Close the rear end of a robot's sheet-steel hood, 120 a year. Zero is the middle plane and the underside of the hull's top rim.

The hood's side walls are 508 apart inside and end at height 137. From there the roof slopes in to 122 either side of the middle at height 174, and runs level between. The level part is a deck that lifts off a 4 mm frame; the panel is joined to the side walls, the slopes and that frame, but not to the deck. The rim has M6 threads at ±205, height 6.

Three pipes stick out rearward and stay on the hull when the hood is lifted straight up: two of 88.9 mm at ±82, height 96, and one of 21.3 mm in the middle at height 49. The hose couplings on the large ones are 138 across their lugs.

It also carries the emergency stop: a 22 mm stem with a 40 mm head, to be hit with a gloved hand from behind. Expect spray, heat and knocks from hoses. What lies under the hood is sealed and may get wet.

The hood must lift off over pipes that stay behind, so holes won't do. I cut three slots, open at the bottom and rounded at the top, with 3 mm of air above and beside each pipe. Below the pipes they stay open down to the hull, 95 mm wide and over 30 high under the large ones, so spray gets in there. The panel itself is flat 2 mm DC01, laser-cut, welded to the hood and painted with it.

Above the large slots a strip 31 mm high remains and ties the panel together. The narrow tongues beside the middle pipe are 21 mm wide.

The bottom edge hangs 3 mm below the rim's underside, so the sheet covers the rim. Two 7 mm holes at ±205 take the M6 screws with 1 mm of play for a welded hood.

The stop's 22.3 mm hole sits 195 to the right at height 55. That is about midway between slot and side wall, and leaves 31 mm between the button's head and the nearest hose coupling. But the hood's paint is red, and so is the button: on that alone it would lack the yellow ground that ISO 13850 asks for. So a yellow disc 80 mm across is painted over the red, round the hole, before the button goes in. It shows as a ring 20 mm wide round the head.

The part in CadQuery (millimetres):

```python
"""Tail panel, drawn flat: x to the robot's left, y up from the ground, so that the rim's underside is at y = 385. The outer face lies on z = 0."""

import cadquery as cq


def both_sides(half):
    return [*half, *((-x, y) for x, y in reversed(half))]


SIDES = (1, -1)  # left, right
HULL_TOP = 385
RIM_T = 12
HOOD_SCREW_Z = HULL_TOP + RIM_T / 2
TAIL_SCREW_X = 205
FLANGE_Z = 592
FLANGE_T = 22
PIPE_BEND = 89
PIPE_Z = FLANGE_Z - FLANGE_T - PIPE_BEND
INLET_X = 82
DRAIN_D = 21.3
DRAIN_Z = -47
HOOD_T, HOOD_X, HOOD_FOOT, NOSE_Y, TAIL_Y = 2, 254, 382, -635, 553
KNEE = (HOOD_X, 220, 555)
NOSE_TOP = (122, NOSE_Y, 510)
TAIL_SIDE = (HOOD_X, TAIL_Y, 522)
DECK_LINE, CHEEK_SLOPE = [(NOSE_Y, NOSE_TOP[2]), (-542, 549), (-230, 590), (20, 601), (TAIL_Y, 559)], 0.9
STOP_AT = (-195, 440)  # over the hood's red, a yellow disc 80 across is painted round it

INLET_D = 88.9


def ridge(y, z):
    """On the hood, with x to the left, y astern and z up: the left edge of the roof's level part at y, where its height is z."""
    crease = cq.Vector(KNEE) + (cq.Vector(NOSE_TOP) - cq.Vector(KNEE)) * ((KNEE[1] - y) / (KNEE[1] - NOSE_Y))
    return (crease.x - (z - crease.z) / CHEEK_SLOPE, y, z)


RIDGE = [ridge(*p) for p in DECK_LINE[:-1]]
HAUNCH = (cq.Vector(TAIL_SIDE) - cq.Vector(KNEE)).cross(cq.Vector(RIDGE[-1]) - cq.Vector(KNEE)).normalized()  # square to the roof's slope that ends at this panel
RIDGE.append((HOOD_X - (DECK_LINE[-1][1] - TAIL_SIDE[2]) * HAUNCH.z / HAUNCH.x, *DECK_LINE[-1]))

notches = [(INLET_X, PIPE_Z, INLET_D / 2 + 3), (0, PIPE_Z + DRAIN_Z, DRAIN_D / 2 + 3), (-INLET_X, PIPE_Z, INLET_D / 2 + 3)]
rim = both_sides([(-HOOD_X, HOOD_FOOT), (-HOOD_X, TAIL_SIDE[2]), (-RIDGE[4][0], RIDGE[4][2])])

tail = (
    cq.Workplane("XY")
    .polyline(rim)
    .close()
    .extrude(HOOD_T)
    .faces(">Z")
    .workplane(origin=(0, 0, 0))
    .pushPoints([STOP_AT])
    .hole(22.3)
    .faces(">Z")
    .workplane(origin=(0, 0, 0))
    .pushPoints([(s * TAIL_SCREW_X, HOOD_SCREW_Z) for s in SIDES])
    .hole(7)
)

for x, z, r in notches:
    notch = (
        cq.Workplane("XY", origin=(x, HOOD_FOOT, 0))
        .box(2 * r, z + r - HOOD_FOOT, HOOD_T, centered=(True, False, False))
        .edges("|Z and >Y")
        .fillet(r - 1)
    )
    tail = tail.cut(notch)

result = tail
```
